- Clamps the tilting head of an outdoor lamp by hand, from a ladder.
- Datum: the face that bears on the bracket. The bracket is 2 mm sheet with a 4.5 mm slot; behind it is a blind M4 thread, 9.5 mm deep, which needs at least 6 mm of engagement.
- Hand torque is 0.3 N·m, giving about 190 N of clamp. Half a turn must free the head.
- The next knob's centre is 20.5 mm away, and both must turn freely.
- It may stand out up to 16 mm.
- Sun, rain and frost.
- Four in each lamp: 8,000 a year.

A 16 mm diameter leaves 4.5 mm to the next knob and still gives a fair grip. At 8,000 a year a small mould pays, so the body is glass-filled nylon, PA6-GF30, moulded over a standard M4 × 12 hexagon screw. The hexagon carries the torque, with no joint to work loose.

The screw head is sunk 3 mm behind the bearing face. That leaves 9 mm of thread standing out, of which 7 mm enters the body. The clamp force presses about 30 mm² of plastic under the head, at some 6 MPa. More than 3 mm of plastic surrounds the hexagon, and 1.6 mm covers it below the dished top.

The knob is 8 mm high with 2° of draft. Its 24 flutes run along the pull and widen towards the top, so they leave the mould freely. They start 2.5 mm up, which keeps the bearing rim whole.

The model, in CadQuery:

```python
"""Knob."""

from math import cos, radians, tan
import cadquery as cq

KNOB_D, KNOB_H, KNOB_BAND, KNOB_DRAFT, FLUTES, DISH_D, DISH_H = 16, 8, 2.5, 2, 24, 11, 0.6
STUD_L, STUD_SUNK = 12, 3


def turned(*steps):
    """Round steps along z, each (diameter, from, to)."""
    p = cq.Workplane("XY")
    for d, z0, z1 in steps:
        p = p.union(cq.Workplane("XY", origin=(0, 0, z0)).circle(d / 2).extrude(z1 - z0))
    return p


def hexagon(flats, z0, z1):
    return (
        cq.Workplane("XY", origin=(0, 0, z0))
        .polygon(6, flats / cos(radians(30)))
        .extrude(z1 - z0)
    )


def make_knob_stud():
    return hexagon(7, 0, 2.8).union(turned((4, -STUD_L, 0)))


top_r = KNOB_D / 2 - KNOB_H * tan(radians(KNOB_DRAFT))
body = (
    cq.Workplane("XZ")
    .polyline([(0, 0), (KNOB_D / 2, 0), (top_r, KNOB_H), (0, KNOB_H)])
    .close()
    .revolve()
    .faces(">Z")
    .edges()
    .chamfer(0.8)
)

flute = cq.Solid.makeCone(0.6, 0.6 + KNOB_H * tan(radians(KNOB_DRAFT + 1)), KNOB_H)
flutes = (
    cq.Workplane("XY", origin=(0, 0, KNOB_BAND))
    .polarArray(KNOB_D / 2 + 0.1, 180 / FLUTES, 360, FLUTES)
    .eachpoint(lambda loc: flute.moved(loc), useLocalCoordinates=True)
)

dish = cq.Workplane(
    obj=cq.Solid.makeCone(
        DISH_D / 2 - DISH_H, DISH_D / 2, DISH_H, pnt=cq.Vector(0, 0, KNOB_H - DISH_H)
    )
)

result = (
    body.cut(flutes)
    .cut(dish)
    .cut(make_knob_stud().translate((0, 0, STUD_SUNK)))
)
```
